This beam carries a welding head and runs 2,000 mm through a carriage. Distances start at its front end; heights at its axis.

- Two 25.4 mm V-rails, 2,450 mm long, start at 90 mm, above and below, 15.9 mm off centre toward the carriage. Their seats are 151.4 mm apart. Each has 11 M5 screws.
- A 2,073 mm rack starts at 510 mm on the carriage side, with nine M5 screws 41 mm below the axis.
- An inner arm, 50.2 x 126.4 mm, slides inside. Twelve guides, 6.35 mm thick, at 12 and 42 mm need adjusting from outside.
- Hoses leave sideways at 12 mm, through a 54 mm window in the arm.
- A jack's saddles sit opposite the rack at 230, 1,370 and 2,510 mm.
- Terminal boxes are fixed to steel blocks, which are welded on at 3,220 mm.
- Two end stops sit on the carriage side at 179 and 2,441 mm, 45 mm above the axis, each with two M5 screws 36 mm apart.
- A stop button sits on the carriage side at 68 mm, with M5 screws 35 mm above and below the axis.
- Conduit clips take one M5 screw each on the saddles' side: at 70, 275, 1,150, 1,540 and 2,410 mm, 59 mm above the axis, and at 170, 580, 1,730 and 2,860 mm, 59 mm below it. A cable clip takes one underneath at 3,222 mm, 15 mm off centre away from the carriage.
- 50 kg acts 610 mm ahead of the front. The beam rests on two pairs of rollers, 2,140 and 2,480 mm behind the front; total moment 2.7 kN m.
- 40 a year.

The beam must be hollow for the inner arm and closed for stiffness, so I take welded S235 rectangular tube, 152.4 x 76.2 x 4.76 mm, sawn to 3,250 mm. Its bore leaves 8.2 mm round the arm, enough for the 6.35 mm guides and their adjustment.

Strength is ample: 2.7 kN m gives about 35 MPa. Under the 50 kg the beam's bending, which goes on between the rollers, lowers the load by 500 x 2,750² x (2,750 + 340) / (3 x 210,000 x 5.9 million) = 3.1 mm.

Tube faces are not straight enough for rails, so 0.5 mm is ground off top and bottom where the rails lie. That takes out only a small bow, and welded tube may bow by 0.15% of its length, 4.9 mm here, so it must first be pressed straight to within 0.3 mm along the seats. Rails, rack, saddles, end stops, stop button and clips screw into M5 threads in the wall, because nuts inside so long a tube would be out of reach. Twelve M6 threads at the mouth take the guides' adjusting screws.

A 64 mm hole-saw cut, open to the front end, passes the hoses and clears the arm's 54 mm window.

The model, in build123d:

```python
"""Boom; x points to the carriage, and y to the rear, from an origin 1,610 mm behind the front end."""

import math
from build123d import *

T5 = 4.76
TUBE_R = 9.5
CAP_HEAD = {3: 5.5, 4: 7, 5: 8.5, 6: 10, 8: 13, 10: 16, 12: 18, 16: 24}
GROUND, RUN_OUT = 0.5, 20  # the V-rails' ground seats: their depth, and the grinding wheel's overrun
V_SEAT = 27
RAIL_END = 30  # from a V-rail's end to its first screw
BOX_SCREW = 35
MODULE = 2
DRIVE_Y = 235
DRIVE_Z = -8
RACK_TEETH = 330
BOOM_PINION_TEETH = 20
BOOM_STOP_Y = 92
BOOM_STOP_Z = 45
BOOM_W, BOOM_H, BOOM_FRONT, BOOM_REAR, BOOM_IN, BOOM_OUT = 76.2, 152.4, -1610, 1640, 1300, 700
BOOM_SIDE = -43
BOOM_X, BOOM_BACK = BOOM_SIDE + BOOM_W / 2, BOOM_SIDE + BOOM_W
BOOM_RAIL_X, BOOM_RAIL_Y, BOOM_RAIL_L, BOOM_RAIL_SCREWS = 11, -1520, 2450, 11
TOOTH = math.pi * MODULE
RACK_L, RACK_Y, RACK_Z, RACK_SCREWS, RACK_SCREW_Z = RACK_TEETH * TOOTH, DRIVE_Y - 212.5 * TOOTH, DRIVE_Z - MODULE * BOOM_PINION_TEETH / 2, 9, -13
BOOM_DOG_L, BOOM_DOG_SCREW = 60, 18
BOOM_DOG_Y = [way * (BOOM_STOP_Y + CAP_HEAD[12] / 2 + BOOM_DOG_L / 2 + run) for way, run in ((-1, BOOM_IN), (1, BOOM_OUT))]
TOP_CLIPS = (-1540, -1335, -460, -70, 800)
LOW_CLIPS = (-1440, -1030, 120, 1250)
CLIP_SCREW = 17
TAIL_CLIP, TAIL_CLIP_SCREW, HEAD_STOP_Y = (2, 1612), 22, -1542  # the welding cable's strain relief; the stop button at the head
RAM_W = 50.8
RAM_H = 127
RAM_SKIM = 0.3
RAM_GAP = (BOOM_W - RAM_W) / 2 - T5 + RAM_SKIM
PAD_L = 50
PAD_Z = 44
PAD_SCREW = 15
PAD_PLAY = 0.05
HOSE_Y = -1598
HOSE_NOTCH = 64
SADDLE_Y = (-1380, -240, 900)
SADDLE_BOLT = 46
RIGHT = Rot(0, 90, 0)
LEFT = Rot(0, -90, 0)
HANGING = (Align.CENTER, Align.CENTER, Align.MAX)
BOTH = (-1, 1)


def on(way, points):
    """Places whose z points out of a face that looks that way."""
    return [Pos(*p) * way for p in points]


def facing(z_way, x_way):
    return Plane((0, 0, 0), x_dir=x_way, z_dir=z_way).location


def row_of(length, count, end=RAIL_END):
    return [end + k * (length - 2 * end) / (count - 1) for k in range(count)]


def block(x, y, z, mode=Mode.ADD):
    with Locations((sum(x) / 2, sum(y) / 2, sum(z) / 2)):
        Box(abs(x[1] - x[0]), abs(y[1] - y[0]), abs(z[1] - z[0]), mode=mode)


def box_tube(plane, w, h, wall, r, length):
    with BuildSketch(plane) as sketch:
        RectangleRounded(w, h, r)
        RectangleRounded(w - 2 * wall, h - 2 * wall, r - wall, mode=Mode.SUBTRACT)
    extrude(sketch.sketch, length)


def drilled(places, d, depth):
    with Locations(*places):
        Cylinder(d / 2, depth, align=HANGING, mode=Mode.SUBTRACT)


def round_ram(x, y):
    """The places of six guides on the faces of the inner arm, or ram: two on each side, one below and one above."""
    w, h = RAM_W / 2 - RAM_SKIM, RAM_H / 2 - RAM_SKIM
    sides = [Pos(x + side * w, y, z * PAD_Z) * facing((side, 0, 0), (0, 1, 0)) for side in BOTH for z in BOTH]
    return sides + [Pos(x, y, side * h) * facing((0, 0, side), (0, 1, 0)) for side in BOTH]


BOOM_RAIL_PLACES = [Pos(BOOM_RAIL_X, BOOM_RAIL_Y, side * (BOOM_H / 2 - GROUND)) * facing((0, 0, side), (0, 1, 0)) for side in BOTH]
BOOM_RAIL_SEATS = [((BOOM_RAIL_X - V_SEAT / 2 - BOOM_X, BOOM_W / 2 + RUN_OUT), (BOOM_RAIL_Y - RUN_OUT, BOOM_RAIL_Y + BOOM_RAIL_L + RUN_OUT), (side * (BOOM_H / 2 - GROUND), side * (BOOM_H / 2 + RUN_OUT)))
                   for side in BOTH]
TAIL_CLIP_PLACE = Pos(*TAIL_CLIP, -BOOM_H / 2) * Rot(0, 180, 0)
CLIP_SEATS = [*on(LEFT, [(BOOM_SIDE, y, side * (BOOM_H / 2 - CLIP_SCREW)) for side, ys in ((1, TOP_CLIPS), (-1, LOW_CLIPS)) for y in ys]), TAIL_CLIP_PLACE * Pos(TAIL_CLIP_SCREW, 0, 0)]
SADDLE_SEATS = on(LEFT, [(BOOM_SIDE, y, z * SADDLE_BOLT) for y in SADDLE_Y for z in BOTH])
RACK_SEATS = on(RIGHT, [(BOOM_BACK, RACK_Y + y, RACK_Z + RACK_SCREW_Z) for y in row_of(RACK_L, RACK_SCREWS)])
DOG_SEATS = on(RIGHT, [(BOOM_BACK, y + side * BOOM_DOG_SCREW, BOOM_STOP_Z) for y in BOOM_DOG_Y for side in BOTH])
GUIDE_PLACES = [p * Pos(x * PAD_SCREW, 0, PAD_PLAY) for x in (1, -1) for p in round_ram(BOOM_X, BOOM_FRONT + 2 + PAD_L / 2)]
GUIDE_SEATS = [p * Pos(0, 0, RAM_GAP - PAD_PLAY + T5) for p in GUIDE_PLACES]
HEAD_STOP_PLACE = Pos(BOOM_BACK, HEAD_STOP_Y, 0) * RIGHT

own = lambda places: [Pos(-BOOM_X, 0, 0) * p for p in places]
with BuildPart() as boom:
    box_tube(Plane.XZ.offset(-BOOM_REAR), BOOM_W, BOOM_H, T5, TUBE_R, BOOM_REAR - BOOM_FRONT)
    for seat in BOOM_RAIL_SEATS:
        block(*seat, Mode.SUBTRACT)
    drilled(own([p * Pos(x, 0, 0) for p in BOOM_RAIL_PLACES for x in row_of(BOOM_RAIL_L, BOOM_RAIL_SCREWS)]), 5, T5)
    drilled(own(CLIP_SEATS + RACK_SEATS + DOG_SEATS + SADDLE_SEATS + [HEAD_STOP_PLACE * Pos(x * BOX_SCREW, 0, 0) for x in BOTH]), 5, T5)
    drilled(own(GUIDE_SEATS), 6, T5)
    drilled([Pos(BOOM_W / 2, HOSE_Y, 0) * RIGHT], HOSE_NOTCH, T5)

result = boom.part
```
